- Swings a tray's front handle outward once its latch lets go, and must still press with the handle 45° open.
- Datum: the handle's pin axis at mid height; x along the handle, y rearward.
- Pin: 2 mm diameter.
- A cradle in the handle, 1.6 mm thick at mid height, leaves 4 mm of width round the pin. Ribs above and below leave 6.6 mm of height.
- The fixed frame offers a face at y +5, as far as x 7.5.
- The shut handle offers its inner face at y −6, as far as x 9.8, and turns toward −y.
- Indoor server air; 200,000 a year.

The room is a short cylinder round a pin with a face on each side, which suits a torsion spring coiled from 301 stainless wire.

With the handle shut, wire of 0.5 mm on a 3.2 mm mean diameter gives an index of 6.4, easy to coil. It leaves 2.7 mm inside for the 2 mm pin, and 3.7 mm outside fits the cradle. There are 6.4 turns at 0.6 mm pitch, so the coils lie 0.1 mm apart and don't rub. The height is 4.3 mm.

The rate is E·d⁴ / (64·D·n) = 190,000 x 0.0625 / (64 x 3.2 x 6.4) = 9 N·mm per radian. Over 45° the spring loses about 7 N·mm, so it must be wound to give more than that with the handle shut.

With the handle shut, both legs leave the coil at 25° to it. They are 7.9 and 10.2 mm long, to reach the frame's face and the handle's, and end short of x 7.5 and 9.8.

The model shows the spring free: 6.2 turns, with the legs 115° apart. Coiled to its fitted shape, with the legs 50° apart, it would not push the handle at all. Shutting the handle winds it by 65°, to 10 N·mm, and with the handle 45° open 20° are left, which still give 3 N·mm. The 10 N·mm bend the wire with about 950 MPa, half the strength of spring-hard wire this thin. Free, the coil is 3.8 mm outside and still fits the cradle. With one leg on the handle's face the other then points straight back, so it is folded toward the handle as the two go into the frame.

The model, in FreeCAD:

```python
"""Lever spring, drawn in its free shape."""

from math import cos, radians, sin
import FreeCAD as App
import Part
from FreeCAD import Vector

FRONT = -22
PIVOT_FLOOR = -9
PIVOT = (-42.5, -14)
FACE = FRONT - PIVOT[1]
PLATE = 2
TORSION_WIRE, TORSION_R, TORSION_PITCH, TORSION_SPREAD = 0.5, 1.6, 0.6, 25  # as fitted, with the handle shut
TORSION_ANGLE = 6 * 360 + 180 - 2 * TORSION_SPREAD
TORSION_RISE = TORSION_PITCH * TORSION_ANGLE / 360
TORSION_LEGS = [(reach - (TORSION_R + TORSION_WIRE / 2) * cos(radians(TORSION_SPREAD))) / sin(radians(TORSION_SPREAD))
                for reach in (PIVOT_FLOOR - PIVOT[1], -FACE - PLATE)]
TORSION_WIND = 65  # shutting the handle winds the free spring so far
FREE_ANGLE = TORSION_ANGLE - TORSION_WIND
FREE_GROWTH = TORSION_ANGLE / FREE_ANGLE  # the same wire in fewer turns makes a wider coil


def torsion_path():
    coil = Part.makeHelix(TORSION_PITCH * FREE_GROWTH, TORSION_RISE, TORSION_R * FREE_GROWTH).Edges[0].Curve
    coil.translate(Vector(0, 0, -TORSION_RISE / 2))
    legs = []
    for end, length, angle in zip(
        (coil.FirstParameter, coil.LastParameter), (-TORSION_LEGS[0], TORSION_LEGS[1]), (0, FREE_ANGLE)
    ):
        leg = Vector(-length * sin(radians(angle)), length * cos(radians(angle)), 0)
        start = coil.value(end)
        spline = Part.BSplineCurve()
        spline.interpolate(
            Points=[start, start + leg], InitialTangent=coil.tangent(end)[0] * length, FinalTangent=leg
        )
        legs.append(spline)
    legs[0].reverse()  # runs from its free end into the coil
    coil.join(legs[1])
    path = Part.Wire([legs[0].toShape(), coil.toShape()])
    path.rotate(Vector(0, 0, 0), Vector(0, 0, 1), 90 + TORSION_SPREAD)
    return path


path = torsion_path()
first = path.Edges[0]
profile = Part.Wire(Part.makeCircle(
    TORSION_WIRE / 2, first.valueAt(first.FirstParameter), first.tangentAt(first.FirstParameter)
))
spring = path.makePipeShell([profile], True, True)

result = spring
Part.show(result)
```
